- Carries a steel hook that pulls a satellite's ring onto a seat. Four needed a year.
- Datum: gripper's midline (x) and frame underside (z), jaws open; depths from the face toward the cart.
- Guide, on that face: eight M4 threads in two rows 29 mm apart, pitch 25 mm, centred on (122.4, 90.6) and rising inward at 55°. Its carrier must be kept square; it reaches 1 mm past the face, and its straight locating edge lies 20 mm inward of the rows' centreline.
- Hook, 5 mm thick, same face: M3 at x = 61.5, z = 88, 128.5 and 136.5.
- Same face: 3 mm pins at (130.9, 39.1), (88.5, 99.8) and (166.4, 71.3); a ribbon lead 6 mm wide, ending at (74.2, 110.5).
- Outer face: M3 spring posts at (158, 60.5) and (143, 50.5). A fixed bracket passes 11.5 mm out.
- Two sensors, 13 × 5 × 4 mm, look inward from x = 57 at z = 118 and 146, under a cover.
- Worst load: about 2 kN at the hook (49, 145), square to the guide.

The worst load acts close to the guide's plane, so the finger is a flat plate, milled from 8 mm 7075 on both faces. It spans from the hook's edge at x = 57 to the spring posts.

Four pockets 6 mm deep lighten it. Where the ribbon's 0.8 mm groove crosses them from behind, 1.2 mm of skin is left. The whole section at x = 90 still averages 5 mm. Taken as an even 4 mm, the 2 kN bends it with about 97 Nm in its plane, which gives 31 MPa, and its thrust of 1.6 kN adds 6 MPa. The real section's middle lies 3.7 mm out from the face toward the cart, and the hook's 2.5 mm the other way, so over these 6.2 mm the thrust also bends the plate across its thickness, with 10 Nm and 55 MPa. That makes some 90 MPa, well within 7075's strength.

The guide's carrier lies in a seat 1 mm deep, against a long wall that keeps it at 55°. Its M4 heads are sunk 4 mm into the outer face, with 3 mm of metal beneath them. Standing on the face they would reach 12 mm out and hit the bracket.

The sensors sit in slots open to the inner edge, under a recess 2.5 mm deep for a thin cover.

The model, in CadQuery:

```python
"""Finger. The front right and the back left finger; x and y are the brief's x and z, and z runs outward from its inner face."""

import math
import cadquery as cq

PITCH = {2: 0.4, 2.5: 0.45, 3: 0.5, 4: 0.7, 5: 0.8, 6: 1, 8: 1.25, 12: 1.75}
CLEAR = {2: 2.4, 2.5: 2.9, 3: 3.4, 4: 4.5, 5: 5.5, 8: 9, 12: 13.5}
HEAD = {2: (3.8, 1.5), 2.5: (4.5, 2), 3: (5.5, 2.5), 4: (7, 3), 5: (8.5, 4), 8: (13, 6), 12: (18, 10)}  # ISO 4762: head, key
JOINT_PLAY = 0.05
PRESS = 0.02  # a dowel's hole is reamed so much under size, and the hole that slides over it so much over
CORNER = 3.5  # inside corner left by a 6 mm cutter
SLANT = 55
SLANT_THROUGH = (127, 84)
FINGER_AT = 8
FINGER_TRAVEL = 68
FINGER_THICK = 8
FINGER_FACE = 57
FINGER_TOP = 151
FINGER_OUTLINE = [(FINGER_FACE, FINGER_TOP), (FINGER_FACE, 80), (90, 80, CORNER), (90, 33), (132, 36), (171, 65), (171, 73), (144, 98, 6.5), (115, 139), (85, FINGER_TOP)]
FINGER_POCKETS = [[(67, 107), (77, 107), (85, 98), (67, 85)], [(99, 84), (89, 95), (73, 84)], [(95, 72), (104, 72), (104, 40), (95, 40)], [(107, 68), (122, 45), (107, 45)]]
FINGER_POCKET_DEPTH, FINGER_DIMPLE = 6, (7, 3)
FINGER_SEAT, FINGER_SEAT_ENDS, FINGER_STOP = 1, (-50, 58), (-36, -22.5)  # the guide carrier's seat, along the guide; the cart's stop pin
CARRIER_SHOULDER = 2
RIBBON_END = (10, 6, 1.6)
RIBBON_GROOVE = (6.4, 0.8)
RIBBON_LANE = -28
RIBBON_ON_FINGER = 52
RIBBON_BEND = -7
COVER_AXIS = 132.5
FINGER_COVER = [(FINGER_FACE, FINGER_TOP), (FINGER_FACE, 114), (79, 114), (105, COVER_AXIS), (79, FINGER_TOP)]
FINGER_COVER_SCREWS = sorted({(x, COVER_AXIS + side * z) for x, z in ((61, 8), (66.5, 8), (66.5, 0), (84, 8), (92, 5), (99, 0)) for side in (-1, 1)})
FINGER_COVER_SINK = 2.5
EYE_Z, EYE, EYE_LEAD = (118, 146), (13, 5, 4), 68.5  # optical sensors
HOOK_SCREWS = [(61.5, z) for z in (88, 128.5, 136.5)]
STRIKER = (-33, 25)
SWITCH_ACROSS = 40.5
SPRING_ENDS = [((158, 60.5), (55, 74)), ((143, 50.5), (40, 64))]  # on the finger, on the bracket


def polar(r, angle):
    return r * math.cos(math.radians(angle)), r * math.sin(math.radians(angle))


def level(z):
    return cq.Workplane("XY", origin=(0, 0, z))


def milled(points, z, depth, radius=0):
    """A milled outline, extruded from z; a third number rounds that corner, radius all the others."""
    body = level(z).polyline([p[:2] for p in points]).close().extrude(depth)
    for point in points:
        if r := point[2] if len(point) == 3 else radius:
            corner = cq.selectors.NearestToPointSelector((point[0], point[1], z + depth / 2))
            body = body.edges("|Z").edges(corner).fillet(r)
    return body


def drilled(body, points, d, depth, z=0):
    """Holes from z; a negative depth drills downward."""
    return body.copyWorkplane(level(z)).pushPoints(points).circle(d / 2).cutBlind(depth)


def tapped(body, points, d, depth, z=0):
    """Blind threads with their core holes, upward from z."""
    body = drilled(body, points, d, depth, z)
    return drilled(body, points, d - PITCH[d], depth + 1.5 * PITCH[d] + 0.2, z)


def slant(along, across):
    """A point of the finger's guide: along it toward the hook, across it toward the outside."""
    (ux, uz), (vx, vz) = polar(along, 180 - SLANT), polar(across, 90 - SLANT)
    return SLANT_THROUGH[0] + ux + vx, SLANT_THROUGH[1] + uz + vz


SIDE_RAIL_HOLES = [25 * k - 37.5 for k in range(4)]
SIDE_RAIL_ROW = 14.5
SLANT_GUIDE_SIZE = (36, 8.5)
PIN = 3
SHORT_PIN_IN = 6
FINGER_STOPS = [slant(FINGER_STOP[0] + along, FINGER_STOP[1]) for along in (-PIN, FINGER_TRAVEL + PIN)]  # on the finger, either side of the cart's pin


def ribbon_groove(start, end):
    """The lane of a finger's ribbon, from and to a place along the guide."""
    return (
        cq.Workplane("XY")
        .pushPoints([slant((start + end) / 2, RIBBON_LANE)])
        .slot2D(end - start, RIBBON_GROOVE[0], -SLANT)
        .extrude(RIBBON_GROOVE[1])
    )


FINGER_SCREWS = [slant(FINGER_AT + along, side * SIDE_RAIL_ROW) for along in SIDE_RAIL_HOLES for side in (-1, 1)]
FINGER_DIMPLES = [slant(FINGER_AT + (a + b) / 2, side * SIDE_RAIL_ROW) for a, b in zip(SIDE_RAIL_HOLES, SIDE_RAIL_HOLES[1:]) for side in (-1, 1)]
FINGER_PINS = FINGER_STOPS + [slant(*STRIKER)]


def carrier_seat():
    """Open to the finger's outer edges; the carrier's shoulder lies against its long wall."""
    (start, end), wall = FINGER_SEAT_ENDS, -SLANT_GUIDE_SIZE[0] / 2 - CARRIER_SHOULDER - JOINT_PLAY
    return milled([slant(start, wall), (*slant(end, wall), 4.2), slant(end, SWITCH_ACROSS), slant(start, SWITCH_ACROSS)], 0, FINGER_SEAT)


def finger_groove():
    return ribbon_groove(RIBBON_BEND - 7, RIBBON_ON_FINGER + RIBBON_END[0] / 2 + 0.2)


finger = milled(FINGER_OUTLINE, 0, FINGER_THICK)
for pocket in FINGER_POCKETS:
    finger = finger.cut(milled(pocket, FINGER_THICK, -FINGER_POCKET_DEPTH, 1.6))
open_edge = [(FINGER_FACE - 1, FINGER_TOP + 1), (FINGER_FACE - 1, FINGER_COVER[1][1]), (*FINGER_COVER[2], 1.6), (*FINGER_COVER[3], 1.6),
             FINGER_COVER[4], (FINGER_COVER[4][0], FINGER_TOP + 1)]
finger = finger.cut(milled(open_edge, FINGER_THICK, -FINGER_COVER_SINK))
eyes = (
    level(FINGER_THICK)
    .pushPoints([(FINGER_FACE, z) for z in EYE_Z])
    .rect(2 * EYE[0] + 3.2, EYE[1] + 0.2)
    .extrude(-FINGER_COVER_SINK - EYE[2])
    .edges("|Z")
    .fillet(1.6)
)
finger = finger.cut(eyes).cut(carrier_seat()).cut(finger_groove())

finger = tapped(finger, [slant(RIBBON_ON_FINGER, RIBBON_LANE)], 2.5, 5.1, RIBBON_GROOVE[1])
finger = (
    finger.copyWorkplane(level(FINGER_THICK))
    .pushPoints(FINGER_SCREWS)
    .cboreHole(CLEAR[4], HEAD[4][0] + 1, 4, FINGER_THICK)
)
finger = drilled(finger, FINGER_DIMPLES, FINGER_DIMPLE[0], -FINGER_DIMPLE[1], FINGER_THICK)
finger = drilled(finger, [ends[0] for ends in SPRING_ENDS], 3, -FINGER_THICK, FINGER_THICK)
finger = tapped(finger, HOOK_SCREWS, 3, 6)
finger = drilled(finger, FINGER_PINS, PIN - PRESS, SHORT_PIN_IN + 0.3)
finger = drilled(finger, FINGER_COVER_SCREWS, 2, -FINGER_THICK, FINGER_THICK)
finger = drilled(finger, [(EYE_LEAD, z) for z in EYE_Z], 2.2, -FINGER_THICK, FINGER_THICK)

result = finger
```
